This link turns on a robot's pedestal and carries its shoulder. Datum: waist axis and underside; x forward, z up.

- Waist reducer: seat at z 11, pilot 160, sixteen M8 on 175.
- Waist motor: upright, 81 from the axis at 120°, seat at z 78, pilot 70, four M6 on 90.
- Shoulder axis: x 175, z 202, along y. Reducer seat at y -28, same pilot and screws; motor seat at y 30, pilot 110, four M8 on 145.
- Rod post: y -106, z 102, four M8 on 68 x 34.
- Harness bracket: z 102, two M8 at x ±15, y -60.
- A 42 tube with cables rises on the axis.
- Waist gear: 116 across, on the axis from z 43 to 55, driven by the motor's pinion. Its hub turns in a 65 x 7 bearing from z 58, under a wave washer; a 55 x 7 seal from z 68 closes on the tube.
- Waist stop: a fixed 30 mm sleeve on radius 119 at 120°, reaching z 25, ends the turn at ±162°.
- Shoulder stop, forward: a 20 mm pin, 55 deep, on radius 114 at 106° about the shoulder (from x towards z), loaded with 17 kN 26 mm out. The lower arm's lug, which meets it, passes the neck at y -46.
- Shoulder stop, back: a 32 mm sleeve on the lower arm, on radius 157 and from y -46 to -62, meets this link at 125° with up to 17 kN.
- Zero pins: 8 mm, on radius 119 at 80° about the waist, and on radius 120 at 121° about the shoulder.

The shoulder gives 1,029 N m at peak. Grease inside, dust outside. 300 a year.

The seats lie on two crossed axes with a curved load path between them. A welded box would need many plates and tight seams round the grease. One A356 sand casting does it at 300 a year, heat treated to T6 and milled from four sides.

A 286 mm disc covers the waist reducer. From it a hollow neck rises and narrows into the shoulder housing, 220 mm across and 74 mm between its machined faces. One core hollows skirt, neck and post block, which saves mass. The outside has 1.5° of draft, 1.3° on the post block, and parts across the shoulder's axis.

As drawn, the casting is solid where the reducers go: 79 mm thick through the shoulder, beside a skirt of 6.5 mm. Such lumps set last and are likely to leave pores round the grease. Before the pattern is made, the core must also form the waist's bore, and the pattern the shoulder's, each 2.5 mm under size all round.

The core also forms a groove under the disc, 35 wide and 28 deep. The waist's sleeve runs in it, and the groove's ends are the stops, so no separate lugs are needed. The shoulder's pin sits in an ear deep enough for its full 55 mm. There, 17 kN presses the edge of the seat with about 106 MPa, which A356-T6 withstands. A second ear carries the back stop's lug, 30 x 26 mm; 17 kN, 10.5 mm above the ear, bends it with about 53 MPa, which is safe too.

The part in build123d (millimetres):

```python
"""Turret."""

from functools import cache
from math import acos, asin, atan2, cos, degrees, hypot, radians, sin, tan
from typing import NamedTuple
from build123d import *

PY = (0, 1, 0)
NY = (0, -1, 0)
PZ = (0, 0, 1)
NZ = (0, 0, -1)
PITCH = {3: 0.5, 4: 0.7, 5: 0.8, 6: 1, 8: 1.25, 10: 1.5, 12: 1.75, 14: 2, 16: 2}
TAP_DRILL = {3: 2.5, 4: 3.3, 5: 4.2, 6: 5, 8: 6.8, 10: 8.5, 12: 10.2, 14: 12, 16: 14}
CLEAR = {3: 3.4, 4: 4.5, 5: 5.5, 6: 6.6, 8: 9, 10: 11, 12: 13.5, 14: 15.5, 16: 18}
LEAD_IN = 0.5
SEAL_LEAD, SEAL_LEAD_ANGLE = 2, 30  # the longer chamfer where an O-ring enters
STOCK = 2.5
DRAFT = 1.5


def polar(r, angle, centre=(0, 0)):
    return centre[0] + r * cos(radians(angle)), centre[1] + r * sin(radians(angle))


def ring(d, count, start=0, centre=(0, 0)):
    return [polar(d / 2, start + 360 * k / count, centre) for k in range(count)]


def corners(length, width, centre=(0, 0)):
    return [(centre[0] + i * length / 2, centre[1] + j * width / 2) for i, j in ((-1, -1), (1, -1), (1, 1), (-1, 1))]


def on_z(z, points):
    return [(x, y, z) for x, y in points]


def on_y(y, points):
    return [(x, y, z) for x, z in points]


def facing(point, out):
    return Plane(origin=point, z_dir=out).location


class Holes(NamedTuple):
    """A pattern of like holes. kind: drill, ream or tap; sink: a counterbore (d, depth) or a countersink (d,)."""
    at: list
    out: tuple
    d: float
    depth: float
    kind: str = "drill"
    through: bool = False
    sink: tuple = ()

    def seats(self, lift=0):
        return [facing(p, self.out) * Pos(0, 0, lift) for p in self.at]

    def threads(self):
        return [{"male": False, "d": self.d, "pitch": PITCH[self.d], "from": p, "to": Vector(p) - Vector(self.out) * self.depth} for p in self.at]


class Bore(NamedTuple):
    """A stepped bore. Each step is (diameter, depth from the face); those in fits are held to IT7 and have a lead-in; an O-ring enters the sealed one."""
    at: tuple
    out: tuple
    steps: tuple
    fits: tuple = ()
    sealed: float = 0

    def lead_in(self, d):
        """Length and angle to the axis."""
        return (SEAL_LEAD, SEAL_LEAD_ANGLE) if d == self.sealed else (LEAD_IN, 45)


class Motor(NamedTuple):
    """A flanged servo motor; stator, brake and encoder are lengths, cap is the encoder's diameter; ribs stand beside each corner."""
    frame: int
    flange: int
    pilot: int
    spigot: int
    circle: int
    screw: int
    shaft: int
    reach: int
    key: int
    stator: int
    brake: int
    encoder: int
    cap: int
    ribs: int = 1


class Reducer(NamedTuple):
    """A cycloidal reducer. nose, face, seat, tail and length are depths behind its output face."""
    output: int
    collar: int
    flange: int
    pilot: int
    circle: int
    screw: int
    nose: int
    face: int
    seat: int
    tail: int
    length: int


class StopPin(NamedTuple):
    """spigot and neck are diameters; seat, free and nose are the lengths in the hole, from there to the buffer, and in the buffer."""
    spigot: int
    seat: int
    neck: int
    free: int
    nose: int


SHOULDER_X = 175
SHOULDER_Z = 662
J1_SWING = 160
J2_BACK = 23
CASE_SCREWS = 16
MOTOR_80 = Motor(80, 9, 70, 3, 90, 6, 19, 35, 6, 70, 32, 28, 62)
MOTOR_130 = Motor(130, 12, 110, 5, 145, 8, 22, 55, 6, 108, 42, 32, 84, 3)
WAIST_RV = Reducer(130, 156, 190, 160, 175, 8, 7, 31, 53, 63, 70)
SHOULDER_RV = Reducer(135, 160, 190, 160, 175, 8, 7, 31, 55, 67, 76)
MODULE = 2
PINION_TEETH = 25
WHEEL_TEETH = 56
WHEEL_L = 15
SEAL_W = 7
OVERRUN, BUFFER_D, BUFFER_H, WAIST_BUFFER = 2, 32, 16, (30, 24)
STOP_WELL = (34, 18)  # room for a neck to bend
SHOULDER_PIN = StopPin(20, 55, 19, STOP_WELL[1], BUFFER_H)
FORWARD_STOP = (114, 106)
BACK_STOP = (157, 10)
ZERO_PIN = 8
WAIST_ZERO, SHOULDER_ZERO = (119, 80), (120, 121)  # radius and angle


def beside(radius):
    """The angle from a buffer's middle to the radial face that meets it."""
    return degrees(asin(BUFFER_D / 2 / radius))


TUBE_L = 122
STOP_R, STOP_ANGLE, STOP_GROOVE = 119, 120, (35, 28)
TURRET_Z, DISC_R, DISC_H, WAIST_SEAT = 460, 143, 46, 11
HUB_Z, HOUSING_R, HOUSING_NEAR, HOUSING_FAR, SHOULDER_SEAT = SHOULDER_Z - TURRET_Z, 110, 44, 30, 28
NECK = [(36, 44, -126, 126, 60, 139, 7), (56, 46, -106, 96, 96, 154, 16), (78, 50, -80, 64, 156, 184, 20),
        (104, 55, -54, 40, 206, 219, 16), (134, 62, -41, 27, 250, 256, 10), (170, 70, -38, 24, 262, 266, 10)]  # z, back, near, far, corner, front, radius
NECK_ROOM = [(24, 104, 126, -40, 40), (38, 100, 126, -42, 42), (42, 72, 120, -60, 60), (58, 70, 130, -72, 62), (78, 62, 158, -62, 46),
             (82, 63, 164, -58, 43), (86, 64, 170, -36, 22), (96, 65, 185, -36, 22), (100, 66, 132, -36, 22), (148, 76, 90, -28, 14)]  # z, back, front, near, far
BLOCK_ROOM = [(24, -22, 22, -123, -104), (38, -22, 22, -123, -102), (42, -22, 22, -123, -72), (88, -22, 22, -123, -72)]
BLOCK_W, BLOCK_Y, BLOCK_H, BLOCK_SEAT_Y, BLOCK_BLEND = 88, -133, 102, -32, 7
DECK_R, DECK_H, MOTOR_BOSS_R, MOTOR_ANGLE = 100, 78, 57, 120
WAIST_MOTOR = polar(MODULE * (PINION_TEETH + WHEEL_TEETH) / 2, MOTOR_ANGLE)
PAD_W, PAD_Y, PAD_H = 60, -146, 50
WHEEL_Z, CENTRE_BEARING, TUBE_SEAL = 43, (50, 65, 7), 55
CENTRE_SEAT, CENTRE_SPRING = CENTRE_BEARING[1] + 0.03, (58, 64.5, 0.4, 2)  # the outer ring slides in (G7), under a wave washer: bore, outside, strip, room
CENTRE_FLOOR = WHEEL_Z + WHEEL_L + CENTRE_BEARING[2] + CENTRE_SPRING[3]
WAIST_BORE = Bore((0, 0, 0), NZ, ((194, WAIST_SEAT), (WAIST_RV.pilot, 23), (126, 57), (CENTRE_SEAT, CENTRE_FLOOR), (TUBE_SEAL, CENTRE_FLOOR + SEAL_W + 1)),
                  (WAIST_RV.pilot, CENTRE_SEAT, TUBE_SEAL), WAIST_RV.pilot)
CABLE_WAY = 47
PINION_BORE = Bore((*WAIST_MOTOR, DECK_H), PZ, ((MOTOR_80.pilot, 4), (60, 42)), (MOTOR_80.pilot,))
SHOULDER_BORE = Bore((SHOULDER_X, -HOUSING_NEAR, HUB_Z), NY, ((193, HOUSING_NEAR - SHOULDER_SEAT), (SHOULDER_RV.pilot, 41)), (SHOULDER_RV.pilot,), SHOULDER_RV.pilot)
SHOULDER_MOTOR_BORE = Bore((SHOULDER_X, HOUSING_FAR, HUB_Z), PY, ((MOTOR_130.pilot, 6), (52, 17), (42, 34)), (MOTOR_130.pilot, 52))
POST_Y = -106
POST_BOLTS = corners(68, 34)
BRACKET_BOLTS = [(-15, -60), (15, -60)]
WAIST_TAPS = Holes(on_z(WAIST_SEAT, ring(WAIST_RV.circle, CASE_SCREWS)), NZ, 8, 15, "tap")
WAIST_MOTOR_TAPS = Holes(on_z(DECK_H, ring(MOTOR_80.circle, 4, MOTOR_ANGLE + 45, WAIST_MOTOR)), PZ, 6, 13, "tap")
WAIST_PORTS = Holes(on_z(DECK_H + 5, [(-58, 0), (34, 45)]), PZ, 8, 27, "tap", True, (16, 5))  # grease in, and the vent
POST_TAPS = Holes([(x, y + POST_Y, BLOCK_H) for x, y in POST_BOLTS], PZ, 8, 17, "tap")
BRACKET_TAPS = Holes(on_z(BLOCK_H, BRACKET_BOLTS), PZ, 8, 17, "tap")
PAD_TAPS = Holes(on_y(PAD_Y, corners(22, 22, (0, 26))), NY, 5, 7, "tap")
SHOULDER_TAPS = Holes(on_y(-SHOULDER_SEAT, ring(SHOULDER_RV.circle, CASE_SCREWS, 0, (SHOULDER_X, HUB_Z))), NY, 8, 18, "tap")
SHOULDER_MOTOR_TAPS = Holes(on_y(HOUSING_FAR, ring(MOTOR_130.circle, 4, 45, (SHOULDER_X, HUB_Z))), PY, 8, 16, "tap")
SHOULDER_PORTS = Holes(on_y(HOUSING_FAR, ring(146, 2, 90, (SHOULDER_X, HUB_Z))), PY, 8, 34, "tap", True)  # grease in, and the vent
STOP_EAR, EAR_Z = [(100, 111), (140, 114), (178, 128), (178, 141), (100, 162)], (-6, 42)  # corners as radius and angle
PIN_EAR, EAR_WELL = [(100, 90), (126, 97), (136, 104), (138, 115), (100, 116)], 40
PIN_EAR_Z = (HOUSING_NEAR - STOP_WELL[1] - SHOULDER_PIN.seat, HOUSING_NEAR - STOP_WELL[1])  # the ear seats the pin's whole spigot
BACK_LUG, BACK_LUG_FACE = (141, 171, 26, 59), BACK_STOP[1] + 90 + J2_BACK + OVERRUN + beside(BACK_STOP[0])  # radii, thickness, top
LUG_RELIEF, LUG_RELIEF_D = polar(116, 225, (SHOULDER_X, HUB_Z)), 44  # the neck is faced where the lower arm's lug passes
TURRET_PIN = Holes(on_y(-PIN_EAR_Z[1], [polar(*FORWARD_STOP, (SHOULDER_X, HUB_Z))]), NY, SHOULDER_PIN.spigot, PIN_EAR_Z[1] + HOUSING_FAR, "ream", True)
TURRET_TOOLING = Holes(on_z(STOP_GROOVE[1], [polar(STOP_R, angle) for angle in (72, 170)]), NZ, CLEAR[6], 22, through=True)
TURRET_ZEROS = (Holes(on_z(STOP_GROOVE[1], [polar(*WAIST_ZERO)]), NZ, ZERO_PIN, 20, "ream", True),
                Holes(on_y(-EAR_Z[1], [polar(*SHOULDER_ZERO, (SHOULDER_X, HUB_Z))]), NY, ZERO_PIN, EAR_Z[1] - EAR_Z[0], "ream", True))


def half_section(*points):
    """The half section (radius, z) of a round piece."""
    with BuildSketch(Plane.XZ) as section:
        Polygon(*points, align=None)
    return section.sketch


def turned(*points):
    with BuildPart() as body:
        revolve(half_section(*points), Axis.Z)
    return body.part


def drill_size(holes):
    return {"tap": TAP_DRILL.get(holes.d), "ream": round(holes.d) - (0.2 if holes.d <= 13 else 0.5), "drill": holes.d}[holes.kind]


def drilled_depth(holes):
    """How deep the drill's full diameter goes: blind threads and reamed holes need room under the tool."""
    if holes.through or holes.kind == "drill":
        return holes.depth
    return holes.depth + (3 * PITCH[holes.d] if holes.kind == "tap" else 2)


def drill(*patterns):
    """Cuts patterns of holes into the part being built."""
    for holes in patterns:
        r, deep, pilot = holes.d / 2, drilled_depth(holes), drill_size(holes) / 2
        points = [(0, 0)]
        if len(holes.sink) == 2:
            points += [(holes.sink[0] / 2, 0), (holes.sink[0] / 2, -holes.sink[1]), (r, -holes.sink[1])]
        elif holes.sink:
            points += [(holes.sink[0] / 2, 0), (r, r - holes.sink[0] / 2)]
        else:
            points += [(r, 0)]
        points += [(r, -holes.depth)]
        if deep > holes.depth:
            points += [(pilot, -holes.depth), (pilot, -deep)]
        cutter = turned(*points, (0, -deep - (0 if holes.through else 0.6 * pilot)))
        with Locations(*holes.seats()):
            add(cutter, mode=Mode.SUBTRACT)


def bore(*bores):
    """Cuts stepped bores into the part being built."""
    for b in bores:
        points, top = [(0, 0)], 0
        for d, depth in b.steps:
            lead, angle = b.lead_in(d)
            points += [(d / 2 + lead * tan(radians(angle)), -top), (d / 2, -top - lead)] if d in b.fits else [(d / 2, -top)]
            points += [(d / 2, -depth)]
            top = depth
        add(facing(b.at, b.out) * turned(*points, (0, -top)), mode=Mode.SUBTRACT)


def spot_face(at, out, d, height=10):
    add(facing(at, out) * turned((0, 0), (d / 2, 0), (d / 2, height), (0, height)), mode=Mode.SUBTRACT)


def block(x0, x1, y0, y1, z0, z1, mode=Mode.ADD):
    with Locations(((x0 + x1) / 2, (y0 + y1) / 2, (z0 + z1) / 2)):
        Box(abs(x1 - x0), abs(y1 - y0), abs(z1 - z0), mode=mode)


def pear(a, ra, b, rb, waist=None):
    """Two circles and their tangents; with a waist, the right-hand tangent is a hollow arc of that radius."""
    span, heading = hypot(b[0] - a[0], b[1] - a[1]), degrees(atan2(b[1] - a[1], b[0] - a[0]))
    side = degrees(acos((ra - rb) / span))
    leave, arrive = -side, -side
    if waist:
        leave = -degrees(acos((span**2 + (ra + waist) ** 2 - (rb + waist) ** 2) / (2 * span * (ra + waist))))
        arrive = degrees(acos((span**2 + (rb + waist) ** 2 - (ra + waist) ** 2) / (2 * span * (rb + waist)))) - 180
    p, q = polar(ra, heading + leave, a), polar(rb, heading + arrive, b)
    r, s = polar(rb, heading + side, b), polar(ra, heading + side, a)
    with BuildSketch() as outline:
        with BuildLine():
            RadiusArc(p, q, waist) if waist else Line(p, q)
            ThreePointArc(q, polar(rb, heading, b), r)
            Line(r, s)
            ThreePointArc(s, polar(ra, heading + 180, a), p)
        make_face()
    return outline.sketch


def rounded_box(plane, u0, u1, v0, v1, radius, back_radius=None):
    with BuildSketch(plane) as section:
        with Locations(((u0 + u1) / 2, (v0 + v1) / 2)):
            Rectangle(u1 - u0, v1 - v0)
        fillet(section.vertices().group_by(Axis.X)[-1], radius)
        fillet(section.vertices().group_by(Axis.X)[0], back_radius or radius)
    return section.sketch


def rounded_outline(points, radius):
    with BuildSketch() as outline:
        Polygon(*points, align=None)
        fillet(outline.vertices(), radius)
    return outline.sketch


STOP_SWEEP = J1_SWING + OVERRUN - degrees((STOP_GROOVE[0] - WAIST_BUFFER[0]) / 2 / STOP_R)
MOTOR_SEAT, POST_SEAT = MOTOR_80.frame + 3, BLOCK_W + 14


def neck_section(z, back, near, far, corner, front, radius):
    with BuildSketch(Plane.XY.offset(z)) as section:
        with BuildLine():
            Spline((corner, near), ((3 * front + corner) / 4, near * 0.55), (front, 0), tangents=((front - corner, -near / 2), (0, 1)))
            Spline((front, 0), ((3 * front + corner) / 4, far * 0.55), (corner, far), tangents=((0, 1), (corner - front, far / 2)))
            Polyline((corner, far), (back + 3, far), (back, 0), (back + 3, near), (corner, near))
        make_face()
        fillet([v for v in section.vertices() if abs(v.Y) > 1], radius)
    return section.sketch


def roof(height):
    """Keeps what lies under two drafted planes that meet over the parting."""
    eaves = height - 160 * tan(radians(DRAFT))
    with BuildSketch(Plane.YZ) as gable:
        Polygon((-160, -10), (160, -10), (160, eaves), (0, height), (-160, eaves), align=None)
    extrude(gable.sketch, 160, both=True, mode=Mode.INTERSECT)


def block_blend(y, half, z):
    """A section of the blend between the post block's sides and the disc."""
    with BuildSketch(Plane.XZ.offset(-y)) as section:
        with Locations((0, z)):
            Rectangle(2 * (half + BLOCK_BLEND - 1), 2 * (BLOCK_BLEND - 1))
        with Locations(*[(side * (half + BLOCK_BLEND), z + BLOCK_BLEND) for side in (1, -1)]):
            Circle(BLOCK_BLEND + 0.3, mode=Mode.SUBTRACT)
    return section.sketch


@cache
def turret_room():
    """What the core leaves hollow: skirt, neck and post block. The waist's buffer runs in the skirt's groove and stops at its ends."""
    with BuildPart() as room:
        with BuildSketch(Plane.XY.offset(-2 * STOCK)):
            SlotArc(Edge.make_circle(STOP_R, start_angle=-STOP_SWEEP, end_angle=STOP_SWEEP), STOP_GROOVE[0], rotation=STOP_ANGLE)
        extrude(amount=STOP_GROOVE[1] + 2 * STOCK, dir=PZ)
        fillet(room.edges().group_by(Axis.Z)[-1], 3)
        for rows in (NECK_ROOM, BLOCK_ROOM):
            loft([rounded_box(Plane.XY.offset(z), *sides, 6) for z, *sides in rows], ruled=True)
    return room.part


@cache
def turret_casting():
    """As cast, without its core; parted across the shoulder's axis."""
    lean, near, far = tan(radians(DRAFT)), HOUSING_NEAR + STOCK, HOUSING_FAR + STOCK
    shoulder = Plane.XZ.shift_origin((SHOULDER_X, 0, HUB_Z))
    with BuildPart() as housing:
        revolve(half_section((0, -far), (HOUSING_R - far * lean, -far), (HOUSING_R, 0), (HOUSING_R - near * lean, near), (0, near)), Axis.Z)
        fillet(housing.edges().filter_by(GeomType.CIRCLE).sort_by(Axis.Z)[0], 10)
        fillet(housing.edges().filter_by(GeomType.CIRCLE).sort_by(Axis.Z)[-1], 6)
        # One ear carries the back stop's lug and the zero hole, the other the forward stop's pin
        for height in EAR_Z:
            extrude(rounded_outline([polar(*corner) for corner in STOP_EAR], 4), height, taper=DRAFT)
        for height in (PIN_EAR_Z[0], PIN_EAR_Z[1] + STOCK):
            extrude(rounded_outline([polar(*corner) for corner in PIN_EAR], 4), height, taper=DRAFT)
        extrude(Rot(0, 0, BACK_LUG_FACE) * rounded_box(Plane.XY.offset(EAR_Z[1] - 1), *BACK_LUG[:2], 0, BACK_LUG[2], 3), BACK_LUG[3] - EAR_Z[1] + 1, taper=DRAFT)
    with BuildPart() as deck:
        extrude(Plane.XY.offset(30) * pear((0, 0), DECK_R, WAIST_MOTOR, MOTOR_BOSS_R), 60)
        roof(DECK_H + 5)
    with BuildPart() as post_block:
        loft([rounded_box(Plane.XZ.offset(-y), -BLOCK_W / 2 - grow, BLOCK_W / 2 + grow, 20, BLOCK_H + STOCK + grow, 3)
              for y, grow in ((BLOCK_Y, 0), (0, 3), (12, 2))], ruled=True)
        loft([block_blend(y, BLOCK_W / 2 + 3 * (1 - y / BLOCK_Y), DISC_H + 3 + y * lean) for y in (BLOCK_Y + 4, BLOCK_SEAT_Y)], ruled=True)
    with BuildPart() as turret:
        with BuildSketch(Plane.XY.offset(-STOCK)):
            Circle(DISC_R)
        extrude(amount=DISC_H + 10)
        roof(DISC_H + 3)
        fillet(turret.edges().filter_by(GeomType.ELLIPSE), 4)
        loft([neck_section(*row) for row in NECK])
        add(shoulder.location * housing.part)
        add(deck.part)
        add(post_block.part)
        extrude(rounded_box(Plane.XZ.offset(-PAD_Y - 15), -PAD_W / 2, PAD_W / 2, -2, PAD_H, 2), 15 + STOCK, taper=DRAFT)
    return turret.part


with BuildPart() as turret:
    add(turret_casting())
    add(turret_room(), mode=Mode.SUBTRACT)
    Cylinder(CABLE_WAY / 2, 2 * TUBE_L, mode=Mode.SUBTRACT)
    # Machined faces: underside, post seat, side pad, both sides of the shoulder housing, motor seat
    block(-160, 160, -160, 160, -10, 0, Mode.SUBTRACT)
    block(-POST_SEAT / 2, POST_SEAT / 2, BLOCK_Y - 20, BLOCK_SEAT_Y, BLOCK_H, BLOCK_H + 10, Mode.SUBTRACT)
    block(-40, 40, PAD_Y - 10, PAD_Y, -10, 60, Mode.SUBTRACT)
    with BuildSketch(Plane.XZ.offset(HOUSING_NEAR)):
        with Locations((SHOULDER_X, HUB_Z)):
            Circle(HOUSING_R)
        with Locations(LUG_RELIEF):
            Circle(LUG_RELIEF_D / 2)
    extrude(amount=40, mode=Mode.SUBTRACT)
    spot_face(TURRET_PIN.at[0], NY, EAR_WELL, 30)
    with BuildSketch(Plane.XZ.offset(-HOUSING_FAR)):
        with Locations((SHOULDER_X, HUB_Z)):
            Circle(HOUSING_R - 2)
    extrude(amount=-40, mode=Mode.SUBTRACT)
    with BuildSketch(Plane.XY.offset(DECK_H)):
        with Locations(WAIST_MOTOR):
            RectangleRounded(MOTOR_SEAT, MOTOR_SEAT, 10, rotation=MOTOR_ANGLE)
    extrude(amount=40, mode=Mode.SUBTRACT)
    bore(WAIST_BORE, PINION_BORE, SHOULDER_BORE, SHOULDER_MOTOR_BORE)
    drill(WAIST_TAPS, WAIST_MOTOR_TAPS, WAIST_PORTS, POST_TAPS, BRACKET_TAPS, PAD_TAPS, SHOULDER_TAPS, SHOULDER_MOTOR_TAPS, SHOULDER_PORTS)
    drill(TURRET_PIN, *TURRET_ZEROS, TURRET_TOOLING)

result = turret.part
```
